- Guides the rod of an electric cylinder at the mouth of its tube, and backs up the upper end stop.
- Datum: the bush's inner end. The space from there to the rod seal is 15 mm.
- Rod: 24.92 mm, hard chromed, sliding at up to 250 mm/s and turning a few degrees. Side load stays under 50 N by estimate.
- Tube: M32 x 1 inside up to 10.5 mm, then a step to a 33 mm bore. Four M2 set screws point inward at 14 mm and end on a 30 mm circle.
- A soft end stop, 30 mm outside and 25.4 inside, is bonded to the inner end and pushes outward with up to 3 kN.
- The seal keeps dust out. Grease is renewed only at service.
- Needed each year: 180.

A hard chromed rod moving in short strokes, with grease only at service, suits phosphor bronze: it runs well on chrome and is strong enough to hold a thread. One turned piece can then be both bearing and end cap.

The bore is 25 mm over the full 15 mm length, with 0.08 mm of play on the rod. A groove 2 wide and 0.75 deep, from 6 to 8 mm, stores grease, and the whole bush lies behind the seal.

Outside, the M32 x 1 thread takes the 3 kN of the end stop. A 2 mm collar of 32.95 mm seats on the tube's step, so the bush always screws home to the same depth. Above it a 30 mm neck gives the four set screws a floor to lock on without marking the thread. Thread, collar and bore are cut in one chucking, so the rod runs true to the tube. Two slots, 3 wide and 1 deep, in the outer end take a face spanner.

The model, in CadQuery:

```python
"""Nose bush."""

import cadquery as cq

STROKE = (-1, 149)  # the rod's travel from buffer to buffer; it is parked at 0
FINE = 1  # pitch of the cylinder's turned threads
SLIP = 0.05  # off a spigot's diameter
EDGE = 0.3
TUBE_END = 401
NOSE_SCREWS_AT = 396
LOWER_BUFFER_AT = 186
TUBE_D = 36
TUBE_SET_L = 3
TUBE_THREAD, TUBE_SEAT, COLLAR_T = 32, 32, 2  # the bush screws into the tube; the set screws only lock it
SLOT_W, SLOT_DEPTH = 3, 1  # for a face spanner
ROD_D = 25
RELIEF_W = 2
CARRIER_FLANGE = 2
CARRIER_SOCKET = 4
NOSE_GREASE = (26.5, 6, 8)  # grease groove in the nose bush, which lies wholly behind the seal
BUFFER_T = 10
ROD_SEAL_D = 33
ROD_SEAL_W = 4
NUT_L = 26
NUT_BARE = 6
CARRIER_AT = LOWER_BUFFER_AT + BUFFER_T - STROKE[0]
NUT_SEAT = NUT_L - NUT_BARE
CARRIER_L = NUT_SEAT + CARRIER_FLANGE + CARRIER_SOCKET
SEAL_AT = TUBE_END - ROD_SEAL_W
UPPER_BUFFER_AT = CARRIER_AT + CARRIER_L + STROKE[1]
NOSE_AT = UPPER_BUFFER_AT + BUFFER_T
NOSE_L = SEAL_AT - NOSE_AT


def set_screw_groove(z, width):
    """Floor diameter and ends of the groove that the tube's flush set screws bear in."""
    return (TUBE_D - 2 * TUBE_SET_L, z - width / 2, z + width / 2)


NOSE_GROOVE = set_screw_groove(NOSE_SCREWS_AT - NOSE_AT, 3)  # open toward the seal
COLLAR_AT = NOSE_GROOVE[1] - COLLAR_T
NOSE_RELIEF = (TUBE_THREAD - 1.5 * FINE, COLLAR_AT - RELIEF_W, COLLAR_AT)


def groove_ring(groove, mouth):
    floor, start, end = groove
    return cq.Workplane("XY", origin=(0, 0, start)).circle(max(floor, mouth) / 2).circle(min(floor, mouth) / 2).extrude(end - start)


bush = (
    cq.Workplane("XY")
    .circle((TUBE_SEAT - SLIP) / 2)
    .extrude(COLLAR_AT)
    .faces("<Z")
    .edges()
    .chamfer(0.7)
    .faces(">Z")
    .workplane()
    .circle((ROD_SEAL_D - SLIP) / 2)
    .extrude(COLLAR_T)
    .faces(">Z")
    .edges()
    .chamfer(0.2)
    .faces(">Z")
    .workplane()
    .circle(NOSE_GROOVE[0] / 2)
    .extrude(NOSE_L - NOSE_GROOVE[1])
    .faces(">Z")
    .edges()
    .chamfer(0.2)
    .faces(">Z")
    .workplane()
    .hole(ROD_D)
    .edges(cq.selectors.RadiusNthSelector(0))
    .chamfer(EDGE)
)
bush = bush.cut(groove_ring(NOSE_RELIEF, TUBE_D))
bush = bush.cut(groove_ring(NOSE_GREASE, ROD_D - 1))
bush = bush.cut(cq.Workplane("XY", origin=(0, 0, NOSE_L)).box(TUBE_D, SLOT_W, 2 * SLOT_DEPTH))

result = bush
```
